A position vane deep in a robot's turret has to turn with the upper arm, some 230 mm above it. This part links the two. Heights count from its lower end.
- Below: the vane's carrier, which has its own bearing. Its hub has a 21 mm bore, from 0 to 9 mm.
- Above: a bridge on the arm, 4 mm thick with a 22 mm bore, its top at 233.5 mm. An M2 set screw in it points at the axis.
- Inside: a fixed tube, 16 mm across.
- Outside: a hollow shaft of 26 mm bore, and from 220.5 to 229 mm a pulley of 24 mm bore. Both turn independently, at up to 1,000°/s.
- Torque: only bearing drag and the vane's steps.
- The bridge must lift off for service, and return at the same angle.
- The vane's angle to the arm is set once, at assembly.
- 200 pieces a year.

Space decides the section: 22 mm outside and 18 mm inside leave 1 mm to the pulley and 1 mm to the fixed tube. With hardly any torque, 2 mm of aluminium wall is ample, and the piece weighs about 80 g. It is turned and bored, with one flat milled.

The lower 9 mm are 20.95 mm across and are bonded into the carrier's hub; the step to 22 mm sets the height. A round bonded seat lets the vane's angle be set freely before the glue cures.

The top 5 mm are reduced to 21.9 mm, so the bridge slides on and off. Over the bridge's 4 mm there is a flat 10.4 mm from the axis, about 0.5 mm deep. The set screw bears on it, which brings the bridge back to the same angle and keeps the screw's burr off the round.

The model, in CadQuery:

```python
"""Torque tube. Brings the upper arm's turn down to the index vane; the bridge's set screw bears on its flat."""

import cadquery as cq

BOND = 0.05  # play of a bonded seat
CARRIAGE_Z = 131
CARRIAGE_T = 25
TUBE_Z = CARRIAGE_Z + CARRIAGE_T
TUBE_L = 242
DECK_Z, DECK_T = TUBE_Z + TUBE_L, 6
MODULE_H = 99
MODULE_Z = (DECK_Z + DECK_T, DECK_Z + DECK_T + MODULE_H)  # elbow motor, shoulder motor
CAP_Z, CAP_H = MODULE_Z[1] + MODULE_H, 26
TORQUE_D = 22
TORQUE_BORE = 18
TORQUE_FLAT = 10.4
INDEX_Z = 6
INDEX_HUB_H = 16
LINK_GAP = 1
ARM_Z = CAP_Z + CAP_H + LINK_GAP
BOSS_Z = 17.5
BRIDGE_Z = BOSS_Z
BRIDGE_T = 4

TORQUE_Z = MODULE_Z[0] + INDEX_Z + 7
TORQUE_L = ARM_Z + BRIDGE_Z + BRIDGE_T - TORQUE_Z
TORQUE_SEAT = TORQUE_D - 1

tube = (
    cq.Workplane("XY")
    .circle((TORQUE_SEAT - BOND) / 2)
    .extrude(INDEX_HUB_H - 7)
    .faces(">Z")
    .workplane()
    .circle(TORQUE_D / 2)
    .extrude(TORQUE_L - BRIDGE_T - 1 - (INDEX_HUB_H - 7))
    .faces(">Z")
    .workplane()
    .circle(TORQUE_D / 2 - BOND)
    .extrude(BRIDGE_T + 1)
    .faces("<Z or >Z")
    .edges()
    .chamfer(0.3)
    .faces(">Z")
    .workplane()
    .hole(TORQUE_BORE)
)

flat = (
    cq.Workplane("XY", origin=(TORQUE_FLAT, 0, TORQUE_L - BRIDGE_T))
    .box(TORQUE_D, TORQUE_D, BRIDGE_T, centered=(False, True, False))
)

result = tube.cut(flat)
```
